In the base of a robot vacuum's dock, dusty air must pass from the robot's port to a vertical pipe. Datum: x from the dock's middle, y from the middle of the parked robot toward the wall, z up from the floor.

1. The duct closes a flat plinth at z 34.3, which forms its floor. The plinth has pilots for 2.9 mm screws at (42, 186), (42, 242) and (-17, 238).
2. Air enters at y 178 from a rubber sleeve with a bore of 43 × 25 mm, centred on x 0, z 46.5.
3. It leaves into a pipe of 34 mm outside and 30 mm inside diameter, on the axis (88, 214), with its foot at z 60.7.
4. The duct carries a 230 V circuit board, underside at z 69.5, with 2.9 mm screws at (-9, 198), (-6, 228), (60, 198) and (60, 229). A fault there must not set it alight.
5. Two infrared beams leave the board's front edge forward at x ±19, z 77.6. Each needs a sharp inner edge.
6. A blockage causes 20 kPa of suction.
7. 60,000 a year.

The plinth already gives a floor, so the duct is a hood, open below, that a mould can release straight. I mould it in ABS V0 because of the mains board on its roof.

The passage is 40 mm wide and about 24 mm high, more area than the pipe's 707 mm², so the duct does not throttle the pipe. The outer corner is rounded at 28 mm inside and the far end is a half circle about the pipe's axis, which leaves fluff no square corner in plan. At the mouth, the square ends of straight side walls would stand 1.5 mm into the stream from the sleeve's 43 mm bore and could catch hair. So the side walls flare over their first 6 mm, short of the inner bend, to 44 mm inside at the foot, which the draft brings to 43 mm under the roof. Their feet reach x ±24 there, and I ask the plinth's designer to carry its flat top that far, right up to y 178.

The 2 mm roof spans 40 mm, 43 mm at the mouth and about 48 mm across the bend. At 20 kPa it sees 6 × (0.02 × 48² / 8) / 2² = 8.6 MPa there. The side walls, 2 mm thick, 24.4 mm high and free at the foot, see 6 × (0.02 × 24.4² / 2) / 2² = 8.9 MPa where they meet the roof. In the flare they are 1.9 mm thick and see 9.9 MPa. ABS yields at about 40 MPa, so both hold.

A 9 mm deep socket holds the pipe, whose foot rests on a ledge with the same 30 mm bore. The board's four bosses have pilots that stop at the roof's upper face, so no screw opens a leak. Two upright fins with outer faces at x ±17.5 trim the beams. Three ears, 2.2 mm thick, take the plinth's screws.

CAD program (build123d, mm):

```python
"""Floor duct. It covers the plinth from the robot's port to the riser, and carries the dock's board."""

import math
from build123d import *

WALL = 2.2
DRAFT = 1
RIB_DRAFT = 0.6
PILOT, CLEAR, BOSS = 2.3, 3.2, 6.2  # for 2.9 thread-forming screws
LEAD_IN = 0.4  # chamfer at the mouth of a seat
SIDES = (1, -1)  # left, right
RECEIVER_X = 19
RISER_AT = (88, 214)
RISER_D = 34
PLINTH_TOP, FLUE_HALF, FLUE_MOUTH, FLUE_TOP = 34.3, 22, 178, 60.7
FLARE, FLARE_LONG = 2, 6  # each side wall steps out at the mouth, so that its end stays out of the stream
FLUE_SCREWS = [(42, 186), (42, 242), (-17, 238)]
DOCK_BOARD_AT, DOCK_BOARD, DOCK_BOARD_Z = (22, 222), (89, 60), 69.5
DOCK_BOARD_SCREWS = [(-9, 198), (-6, 228), (60, 198), (60, 229)]
BAFFLE_X, BAFFLE_TOP = RECEIVER_X - 1.5, 81  # they give each beam a sharp inner edge


def polar(r, angle, about=(0, 0)):
    return about[0] + r * math.cos(math.radians(angle)), about[1] + r * math.sin(math.radians(angle))


def disc(d, at=(0, 0)):
    return Face(Wire.make_circle(d / 2, Plane((*at, 0))))


def outline(*corners):
    """A closed outline. A corner is (x, y) or (x, y, radius); [x, y] is a point on an arc between its neighbours."""
    edges = []
    for k, corner in enumerate(corners):
        after, beyond = corners[(k + 1) % len(corners)], corners[(k + 2) % len(corners)]
        if isinstance(corner, tuple):
            edges.append(Edge.make_three_point_arc(corner[:2], tuple(after), beyond[:2]) if isinstance(after, list) else Edge.make_line(corner[:2], after[:2]))
    face = Face(Wire(edges))
    for x, y, r in (c for c in corners if len(c) == 3 and c[2]):
        face = face.fillet_2d(r, [face.vertices().sort_by_distance((x, y, 0))[0]])
    return face if face.normal_at().Z > 0 else -face


def rect(x0, x1, y0, y1, r=0):
    return outline((x0, y0, r), (x1, y0, r), (x1, y1, r), (x0, y1, r))


def hull(a, ra, b, rb):
    """Two circles and their outer tangents."""
    way = math.degrees(math.atan2(b[1] - a[1], b[0] - a[0]))
    spread = math.degrees(math.acos((ra - rb) / math.dist(a, b)))
    return outline(polar(ra, way + spread, a), list(polar(ra, way + 180, a)), polar(ra, way - spread, a), polar(rb, way - spread, b), list(polar(rb, way, b)), polar(rb, way + spread, b))


def prism(face, z0, z1, lean=0):
    """The outline is true at z0, and its walls lean in toward z1."""
    solid = Solid.extrude(Pos(0, 0, z0) * face.face(), (0, 0, z1 - z0))
    walls = [f for f in solid.faces() if abs(f.center().Z - z0) > 1e-4 and abs(f.center().Z - z1) > 1e-4]
    return solid.draft(walls, Plane((0, 0, z0), z_dir=(0, 0, z1 - z0)), lean) if lean else solid


def turned(*profile, at=(0, 0), start=0, sweep=360):
    """A profile in (r, z), revolved."""
    return Pos(*at) * Rot(0, 0, start) * Solid.revolve(Plane.XZ * outline(*profile), sweep, Axis.Z)


def several(items):
    return list(items) if isinstance(items, list) else [items]


def pad(faces, z0, z1, lean=0):
    add([prism(face, z0, z1, lean) for face in several(faces)])


def pocket(faces, z0, z1, lean=0):
    cut([prism(face, z0, z1, lean) for face in several(faces)])


def cut(solids):
    add(solids, mode=Mode.SUBTRACT)


def discs(d, places):
    return [disc(d, at) for at in places]


def lead_in(d, places, z, way):
    """Chamfers the mouths of holes that open at the level z, toward way."""
    cut([turned((0, z - way * (LEAD_IN + 0.15)), (d / 2 - 0.15, z - way * (LEAD_IN + 0.15)), (d / 2 + LEAD_IN, z), (0, z), at=at, start=7) for at in several(places)])


def flue_outline(inset=0, mouth=FLUE_MOUTH):
    """The side walls flare from the knee to the mouth."""
    (x, y), r, knee = RISER_AT, FLUE_HALF - inset, FLUE_MOUTH + FLARE_LONG
    wide = r + FLARE * (knee - mouth) / FLARE_LONG
    return outline((wide, mouth), (r, knee), (r, y - r, 6 + inset), (x, y - r), [x + r, y], (x, y + r), (-r, y + r, 30 - inset), (-r, knee), (-wide, mouth))


with BuildPart() as duct:
    pad(flue_outline(), PLINTH_TOP, FLUE_TOP, DRAFT)
    pad([hull((x, y), 4, (x + (x < 0) * 10, y + math.copysign(10, RISER_AT[1] - y)), 5) for x, y in FLUE_SCREWS], PLINTH_TOP, PLINTH_TOP + WALL)
    pad(disc(RISER_D + 4, RISER_AT), FLUE_TOP - 1, FLUE_TOP + 9, DRAFT)
    pad(discs(BOSS, DOCK_BOARD_SCREWS), DOCK_BOARD_Z, FLUE_TOP - 1, -RIB_DRAFT)
    pad([rect(s * (BAFFLE_X - 1.2), s * BAFFLE_X, FLUE_MOUTH + 1.5, DOCK_BOARD_AT[1] - DOCK_BOARD[1] / 2 - 0.7) for s in SIDES], BAFFLE_TOP, FLUE_TOP - 1, -RIB_DRAFT)
    pocket(flue_outline(2, FLUE_MOUTH - 3), PLINTH_TOP, FLUE_TOP - 2, DRAFT)
    pocket(disc(RISER_D + 0.05, RISER_AT), FLUE_TOP, FLUE_TOP + 10, -RIB_DRAFT)
    lead_in(RISER_D + 0.3, RISER_AT, FLUE_TOP + 9, 1)
    pocket(disc(RISER_D - 4, RISER_AT), FLUE_TOP + 1, FLUE_TOP - 3)
    pocket(discs(CLEAR, FLUE_SCREWS), PLINTH_TOP - 1, PLINTH_TOP + 3)
    pocket(discs(PILOT, DOCK_BOARD_SCREWS), DOCK_BOARD_Z + 1, FLUE_TOP)

result = duct.part
```
